This part carries 700 W from a server processor's lid into coolant and closes the housing above it. 1,000 a year.

Datum: lid centre; x across, y along, z up.
- Lid: 60 x 95 mm, heated in its middle 36 x 68. Touch nothing else. Clamp load 2,000 N.
- Housing: flat underside at z = 4, with a cavity 50 x 85 mm up to z = 7.1. Its seal needs a smooth land out to 58 x 93 mm.
- Coolant, 1.5 l/min, enters through a slot at y = 0, 40 mm along x, in a plate that rests on this part at z = 7. It leaves beyond y = ±36.
- M3 countersunk screws from below at (±33.5, ±7.5/±22.5/±46.5) and (±11.5, ±51).
- Carrier hooks grip the ends at y = ±57, z = 0.5 to 4. Half-round 3.4 mm notches at x = 22.
- Stay within x = ±38.
- Proof pressure 6 bar, unsupported. Grains to 0.25 mm. No aluminium or zinc.

The heat needs far more surface than the lid offers, in a metal that the coolant allows. I choose copper with skived fins: 55 of them, 0.35 mm thick, 3 mm high and 76 mm long at 0.75 mm pitch. The 0.4 mm channels pass the 0.25 mm grains and run along y, so the slot feeds them all in the middle.

The base is 4 mm thick under the fins and 3.5 mm at the screw rows. At 6 bar it bears about 0.49 × 0.6 × (67/3.5)² = 108 MPa there. Annealed copper would yield, so it's half-hard.

Only a 59 x 94 mm pedestal, 0.5 mm high, touches the lid. The rim round it holds the countersinks, so the screw heads end 0.6 mm above the lid. The pedestal is skimmed last, after skiving has stressed the plate. The rim's top stays plain and flat for the seal. Nickel plating protects the copper.

CAD program (FreeCAD, mm):

```python
"""Cold plate."""

import FreeCAD as App
import Part
from FreeCAD import Vector

PLATE_W, PLATE_L, PLATE_T, PLATE_R = 75, 114, 4, 3
PEDESTAL_W, PEDESTAL_L, PEDESTAL_H = 59, 94, 0.5
KEY_X, KEY_D = 22, 3.4  # a notch in each end, both on one side, locates the carrier one way round
KEYS = [(KEY_X, PLATE_L / 2), (KEY_X, -PLATE_L / 2)]
FINS, FIN_T, FIN_PITCH = 55, 0.35, 0.75
FIN_L, FIN_H = 76, 3
M3_CLEAR = 3.4
HEAD_D = 6.72
SUNK = 0.1
SIDE_SCREW_X, SIDE_SCREW_YS = 33.5, (7.5, 22.5, 46.5)
END_SCREW = (11.5, 51)
QUARTERS = [(1, 1), (-1, 1), (-1, -1), (1, -1)]
PLATE_SCREWS = [(i * x, j * y) for i, j in QUARTERS for x, y in (*[(SIDE_SCREW_X, y) for y in SIDE_SCREW_YS], END_SCREW)]


def rounded_box(width, length, height, z):
    box = Part.makeBox(width, length, height, Vector(-width / 2, -length / 2, z))
    uprights = [e for e in box.Edges if abs(e.tangentAt(e.FirstParameter).z) > 0.9]
    return box.makeFillet(PLATE_R, uprights)


plate = rounded_box(PLATE_W, PLATE_L, PLATE_T - PEDESTAL_H, PEDESTAL_H)

sink_r = HEAD_D / 2 + SUNK
hole_r = M3_CLEAR / 2
holes = []
for x, y in PLATE_SCREWS:
    holes.append(Part.makeCylinder(hole_r, PLATE_T + 1, Vector(x, y, 0)))
    # 90 degree countersink, open at the underside
    holes.append(Part.makeCone(sink_r, hole_r, sink_r - hole_r, Vector(x, y, PEDESTAL_H)))

keys = [Part.makeCylinder(KEY_D / 2, PLATE_T + 1, Vector(x, y, 0)) for x, y in KEYS]

pedestal = rounded_box(PEDESTAL_W, PEDESTAL_L, PEDESTAL_H, 0)

fins = []
for i in range(FINS):
    x = (i - (FINS - 1) / 2) * FIN_PITCH
    fins.append(Part.makeBox(FIN_T, FIN_L, FIN_H, Vector(x - FIN_T / 2, -FIN_L / 2, PLATE_T)))

result = plate.cut(holes + keys).fuse([pedestal] + fins).removeSplitter()
Part.show(result)
```
